This part seals the lid of a steel-cased lithium-ion cell and keeps the case, which is negative, off the positive lid. It must hold carbonate electrolyte in for the cell's life, and gas at 2.2 MPa once.

Heights are from the underside of the lid's three discs, on the cell's axis. The discs are 15.8 mm across and 0.9 mm thick together. The case is 17.4 mm across inside. Its shelf is 0.5 mm below the datum and has a 13.6 mm bore. After the lid is in, the case's rim is folded over to a 14 mm bore, with its underside 1.4 mm above the datum and its edge curled 0.15 mm down.

The part also carries a plate 11.6 mm across, whose underside is 0.8 mm below the datum. The plate's centre is welded to the lowest disc, and tears out when gas pressure lifts that disc. Under that plate a folded conductor needs a clear bore of 10.2 mm, and an insulator lies 1.95 mm below the datum.

Quantity: 5 million a year, one per cell.

A seal that is also an insulator has to flow under the folded rim and stay whole. Polypropylene does both and resists the carbonates. At this volume it is injection moulded.

It is moulded with an upright wall. A lip moulded in place would be an undercut, and would stand in the way of the discs. Folding the rim turns the wall over the discs.

Seat and lip start 0.7 mm thick and end at 0.5 mm, a squeeze of 29% on both faces. At 2.2 MPa the discs push up with 2.2 x 196 mm² = 431 N. The rim overlaps them by 0.9 mm, or 42 mm², so the lip sees about 10 MPa.

The lip ends at a 13.3 mm bore, 0.35 mm past the rim's edge, so the curled edge cannot reach the top disc.

Below the seat hangs a pocket 11.9 mm across for the plate. Its step has a 10.4 mm bore, which holds the plate by 0.6 mm all round and clears the conductor.

CAD program (build123d, mm):

```python
"""Gasket. As crimped: its lip is folded over the three discs, and what seat and lip give up fills the play round its wall."""

from build123d import *

LENGTH, CAN_R = 65, 9  # cell 18650: 18.0 to 18.6 over the sleeve, 65 over the poles
STEEL = 0.25
DISC = 0.3
PAPER = 0.15
PET = 0.2
STRIP_T = 0.1
PLAY = 0.15  # a side, round a disc in its pocket; the gasket's upright wall has 0.1 in all, half inside and half outside
FILM = 0.1
BUTTON_H = 1.5
BOARD_T = 0.8
PARTS_ROOM = 1.5
FLOOR_T = 0.5
MOUTH_T = 0.3
RIM_BEND, GROOVE_BEND, GROOVE_DEPTH = 0.6, 0.4, 1.9
RIM_BORE, CURL_W, CURL_DROP = 14, 0.5, 0.15  # the rim's edge is curled down into the gasket
GASKET_T, SQUEEZED_T, STEP_BORE = 0.7, 0.5, 10.4  # the crimp squeezes seat and lip by 30%
INNER_GASKET_T = 0.3
PLATE_D = 11.6
PLATE_T = 0.5
ROLL_H = 55.5
Z_BASE_PAD = FILM + STEEL
Z_CAN = Z_BASE_PAD + 2 * PAPER
Z_FLOOR = Z_CAN + FLOOR_T
Z_ROLL = Z_FLOOR + STRIP_T + PET
Z_TAB = Z_ROLL + ROLL_H + PET
Z_GROOVE = Z_TAB + PLAY / 2
Z_WASHER = LENGTH - BUTTON_H
Z_BUTTON = Z_WASHER - STEEL
Z_BOARD = Z_BUTTON - BOARD_T
Z_HOLDER = Z_BOARD - PARTS_ROOM
Z_RIM = Z_HOLDER - PAPER
Z_CAP = Z_RIM - MOUTH_T - SQUEEZED_T - DISC
Z_VENT = Z_CAP - 2 * DISC
Z_PLATE = Z_VENT - INNER_GASKET_T - PLATE_T
Z_SHELF = Z_VENT - SQUEEZED_T
BORE_R, MOUTH_R = CAN_R - STEEL, CAN_R - MOUTH_T
DISC_R = BORE_R - GASKET_T - PLAY


def sheet_section(line, thickness, bend):
    """Section of a formed sheet about its middle line."""
    with BuildSketch() as section:
        with BuildLine():
            FilletPolyline(line, radius=bend)
        trace(line_width=thickness)
    return section.sketch


def drawn(line, thickness, bend, arc=360):
    """A round shell of sheet."""
    with BuildPart() as shell:
        with BuildSketch(Plane.XZ):
            add(sheet_section(line, thickness, bend))
        revolve(axis=Axis.Z, revolution_arc=arc)
    return shell.part


def can_mouth():
    """Groove and crimped rim, with z = 0 at the groove's underside."""
    mid = MOUTH_T / 2
    wall, neck, edge = CAN_R - mid, CAN_R - GROOVE_DEPTH - mid, RIM_BORE / 2
    shelf, top = Z_SHELF - Z_GROOVE - mid, Z_RIM - Z_GROOVE - mid
    line = [(wall, -GROOVE_BEND), (wall, mid), (neck, mid), (neck, shelf), (wall, shelf), (wall, top), (edge + CURL_W, top), (edge, top - CURL_DROP)]
    return drawn(line, MOUTH_T, 4 * [GROOVE_BEND] + 2 * [RIM_BEND])


def gasket_seat(radius, thickness):
    """The gasket under the vent disc: a ring on the can's shelf, and a step for the interrupt plate."""
    pocket, step = PLATE_D / 2 + PLAY, Z_PLATE - Z_VENT
    with BuildPart() as seat:
        with BuildSketch(Plane.XZ) as section:
            Polygon((pocket, 0), (pocket, step), (STEP_BORE / 2, step), (STEP_BORE / 2, step - GASKET_T),
                    (pocket + GASKET_T, step - GASKET_T), (pocket + GASKET_T, -thickness), (radius, -thickness), (radius, 0), align=None)
            fillet(section.vertices().sort_by_distance((radius, -thickness))[0], GROOVE_BEND - MOUTH_T / 2)
        revolve(axis=Axis.Z)
    return seat.part


stack, lip = 3 * DISC, RIM_BORE / 2 - GASKET_T / 2
with BuildPart() as gasket:
    add(gasket_seat(MOUTH_R, SQUEEZED_T))
    with BuildSketch(Plane.XZ) as section:
        Polygon((DISC_R, 0), (MOUTH_R, 0), (MOUTH_R, stack + SQUEEZED_T), (lip, stack + SQUEEZED_T), (lip, stack), (DISC_R, stack), align=None)
        fillet(section.vertices().sort_by_distance((MOUTH_R, stack + SQUEEZED_T))[0], RIM_BEND - MOUTH_T / 2)
    revolve(axis=Axis.Z)
    with Locations((0, 0, Z_GROOVE - Z_VENT)):
        add(can_mouth(), mode=Mode.SUBTRACT)

result = gasket.part
```
